- Outer side of a drone's battery rack, from which shelves and end gates hang.
- Datum: x fore and aft from the rack's middle, heights above ground, t outward from the side that faces the packs.
- Two hangers on the outside carry it, each by two 4.8 mm rivets 22 mm apart, centred at x = ±199.4, height 725. Stay under 735.
- Shelf and roof flanges are riveted on at x = ±24 and ±165, heights 456 and 707.5.
- Shelf bars take M5 screws at x = ±10 and ±209, height 455.5.
- A gate closes each end at x = ±222. It hangs on M6 studs at t = 17, heights 492 and 592. Its 3 mm locking pin enters at height 542.
- Load: 3.8 kN downward in a hard touchdown.
- The packs need air. -20 to 50 °C.
- 40 a year.

The wall works as a hanging web, so thin sheet does. I laser-cut 2 mm 5052-H32 and bend it, which needs no tool of its own.

The hanger rivets are the tight spot. Four share 3.8 kN, and each bears on the sheet with 950 / (4.8 × 2) = 99 MPa, about half of the alloy's yield.

Four windows of 70 × 160 mm let air reach the packs and save about 240 g. The strips beside and between them still total 156 mm, so the pull there is only 12 MPa.

The gates need a face square to the wall. An ear 28 mm deep is bent outward at each end, away from the packs, with its face at x = ±222. Sheet of 2 mm can't hold an M6 thread, so the stud holes are 8.7 mm, for pressed-in nuts. The pin's hole is 3.6 mm, for easy entry. The sheet ends at height 734, just under the hangers' upper legs.

The model, in FreeCAD:

```python
"""Outer rack wall."""

import math
import FreeCAD as App
import Part
from FreeCAD import Vector

ARMS = 8
STEP = 360 / ARMS
HALF = STEP / 2
SIN, COS = (f(math.radians(HALF)) for f in (math.sin, math.cos))
ARM_Z = 780  # floor to arm axis
CLEAR = {3: 3.4, 4: 4.5, 5: 5.5, 6: 6.6, 8: 8.4, 10: 10.2, 12: 13}
CLINCH = {4: (5.4, 7.9, 2), 6: (8.7, 11, 4)}  # self-clinching nuts: hole, body and height
RIVET_HOLE = 4.9
BOX_H = 80
HUB_BOLTS = (100, 150, 260, 340)
SHEET, BEND_R = 2, 2
BEND = SHEET + BEND_R
PACK_W, PACK_L, PACK_H, PACK_PLAY, PACKS = 88, 215, 222, 1.5, 4
PACK_PITCH = PACK_W + PACK_PLAY + SHEET
RACK_IN, RACK_HALF, SHELF_Z, SHELF_BACK = 128, 222, 470, 3
RACK_W, ROOF_Z = PACKS * PACK_PITCH - SHEET, SHELF_Z + PACK_H + PACK_PLAY
SHELF_RIVETS = (24, 165)
RIVET_DROP = 14
BAR_W = 10
BAR_H = 25
WALL_BOTTOM, WALL_EAR, WALL_EAR_Z = 443, 28, (452, 682)
HANGER_T = 5
HANGER_DROP = 15
HANGER_RIVET = 11
WALL_WINDOW, WALL_WINDOW_PITCH = (70, 160), 100
GATE_Z = 542
GATE_STUD = 17
GATE_SPAN = 100  # two studs a side make the gate a shear panel
STUD_PLAY = 0.3
PLUNGER_PIN = 3


def flange(edge, out, side, length, height):
    """A square flange on the sheet z = 0..SHEET. It starts at the middle of an edge, bends toward side (1 up, -1 down) and is height high outside."""
    x_dir, y_dir = Vector(*out, 0), Vector(0, 0, side)
    along = x_dir.cross(y_dir)
    start = Vector(*edge, 0 if side > 0 else SHEET) - along * (length / 2)

    def at(x, y):
        return start + x_dir * x + y_dir * y

    c = math.sqrt(0.5)
    outer = Part.Arc(at(0, 0), at(BEND * c, BEND - BEND * c), at(BEND, BEND)).toShape()
    inner = Part.Arc(at(BEND_R, BEND), at(BEND_R * c, BEND - BEND_R * c), at(0, SHEET)).toShape()
    leg = Part.makePolygon([at(BEND, BEND), at(BEND, height), at(BEND_R, height), at(BEND_R, BEND)])
    root = Part.LineSegment(at(0, SHEET), at(0, 0)).toShape()
    profile = Part.Wire([outer, *leg.Edges, inner, root])
    return Part.Face(profile).extrude(along * length)


HANGER_REACH = HUB_BOLTS[1] * COS - RACK_IN + SHEET  # from the outside of a rack's wall to the bolt that it hangs on
HANGER_R = (RACK_IN + RACK_W + SHEET - HANGER_REACH) / COS
WALL_FLANGES = [((s * (RACK_HALF - BEND), sum(WALL_EAR_Z) / 2), (s, 0), 1, WALL_EAR_Z[1] - WALL_EAR_Z[0], WALL_EAR) for s in (1, -1)]  # an ear for each gate
RIVET_LEVELS = (SHELF_Z - RIVET_DROP, ROOF_Z + RIVET_DROP)
SHELF_L = PACK_L - BEND - BEND_R
SHELF_MIDDLE = SHELF_BACK + BEND_R + SHELF_L / 2
BAR_Y, BAR_Z = [SHELF_MIDDLE + s * (SHELF_L - BAR_W) / 2 for s in (-1, 1)], SHELF_Z - SHEET - BAR_H / 2
OUTER_WALL = (ARM_Z - BOX_H / 2, HANGER_R * SIN)


def rack_wall(top, hanger):
    """x runs fore and aft and y is the height; the packs lie on the side of -z."""
    ears = [flange(*row) for row in WALL_FLANGES]
    half = RACK_HALF - BEND
    sheet = Part.makeBox(2 * half, top - HANGER_T - 1 - WALL_BOTTOM, SHEET, Vector(-half, WALL_BOTTOM, 0))
    wall = sheet.multiFuse(ears).removeSplitter()

    cuts = []
    width, height = WALL_WINDOW
    for i in range(4):
        x, y = (i - 1.5) * WALL_WINDOW_PITCH, (SHELF_Z + ROOF_Z) / 2
        window = Part.makeBox(width, height, SHEET, Vector(x - width / 2, y - height / 2, 0))
        cuts.append(window.makeFillet(14, [e for e in window.Edges if e.BoundBox.ZLength > SHEET / 2]))

    holes = [(s * x, y, RIVET_HOLE) for s in (1, -1) for x in SHELF_RIVETS for y in RIVET_LEVELS]
    holes += [(s * hanger + d * HANGER_RIVET, top - HANGER_DROP, RIVET_HOLE) for s in (1, -1) for d in (1, -1)]
    holes += [(s * x, BAR_Z, CLEAR[5]) for s in (1, -1) for x in BAR_Y]
    for x, y, diameter in holes:
        cuts.append(Part.makeCylinder(diameter / 2, SHEET + 2, Vector(x, y, -1)))

    gate_holes = [(GATE_Z, PLUNGER_PIN / 2 + STUD_PLAY)]
    gate_holes += [(GATE_Z + s * GATE_SPAN / 2, CLINCH[6][0] / 2) for s in (-1, 1)]
    for y, radius in gate_holes:
        cuts.append(Part.makeCylinder(radius, 2 * RACK_HALF + 2, Vector(-RACK_HALF - 1, y, GATE_STUD), Vector(1, 0, 0)))
    return wall.cut(cuts)


result = rack_wall(*OUTER_WALL)
Part.show(result)
```
